- Job: close the front and top of a moving beam on a laboratory machine, in view of the operator, and come off for service.
- Datum: front face of the beam's main bar y = 0 (rearward positive), belt pulley axis z = 0, middle x = 0.
- Main bar: top at z = 89. A guide rail on its front ends at z = 13.5.
- A guide block runs along that rail over the whole length. It begins 3 mm ahead of the bar and reaches z = 21.
- Rear tie bar: rear face y = 50, from z = 79 to 89. A 2 mm back panel lies on it and is held together with this cover.
- Uprights stand at x = ±216, their tops at z = 93.
- Wiped with laboratory cleaners; no load but hands. The beam accelerates, so mass counts.
- Quantity: 60 a year.

A long, light shell with straight edges suits one bent sheet. It is 1 mm 5052 aluminium, powder-coated against cleaners. It is too large for the tumbler, so its cut edges are brushed by hand before coating.

- Two bends make front, top and a 17 mm rear return. The top is flush with the uprights at z = 93.
- It is 431 mm long, which leaves 0.5 mm at each upright.
- The front lies on the bar and is only 1 mm thick, so the guide block passes 2 mm ahead of it. Its lower edge stops 1 mm above the rail.
- Five M3 button screws hold the front. They stand at z = 24, so that their 5.7 mm heads end just above the block's top at 21.
- Three screws through the return clamp the back panel against the tie bar, so the panel needs no screws of its own.

The part in CadQuery (millimetres):

```python
"""Beam cover."""

import cadquery as cq

SHEET = 1
SPAN = 432
HALF = SPAN / 2
TOP = 93
REAR = 53
TIE_Z = 84
TIE_SCREWS = (-170, 0, 170)
COVER_EDGE, COVER_SCREWS = 14.5, [(k * 95, 24) for k in range(-2, 3)]
CLEARANCE = {2.5: 2.9, 3: 3.4, 4: 4.5, 5: 5.5}

p = (
    cq.Workplane("YZ")
    .polyline([
        (REAR, TIE_Z - 8),
        (REAR, TOP),
        (-SHEET, TOP),
        (-SHEET, COVER_EDGE),
        (0, COVER_EDGE),
        (0, TOP - SHEET),
        (REAR - SHEET, TOP - SHEET),
        (REAR - SHEET, TIE_Z - 8),
    ])
    .close()
    .extrude(HALF - 0.5, both=True)
)

# inside, then outside of the bends
p = (
    p.edges("|X")
    .edges(cq.selectors.BoxSelector(
        (-1, -SHEET / 2, TOP - 1.5 * SHEET),
        (1, REAR - SHEET / 2, TOP - SHEET / 2),
    ))
    .fillet(SHEET)
)
p = p.edges("|X").edges(">Z").fillet(2 * SHEET)

cover_holes = (
    cq.Workplane("XZ", origin=(0, -SHEET, 0))
    .pushPoints(COVER_SCREWS)
    .circle(CLEARANCE[3] / 2)
    .extrude(-SHEET)
)
tie_holes = (
    cq.Workplane("XZ", origin=(0, REAR, 0))
    .pushPoints([(x, TIE_Z) for x in TIE_SCREWS])
    .circle(CLEARANCE[3] / 2)
    .extrude(SHEET)
)

result = p.cut(cover_holes).cut(tie_holes)
```
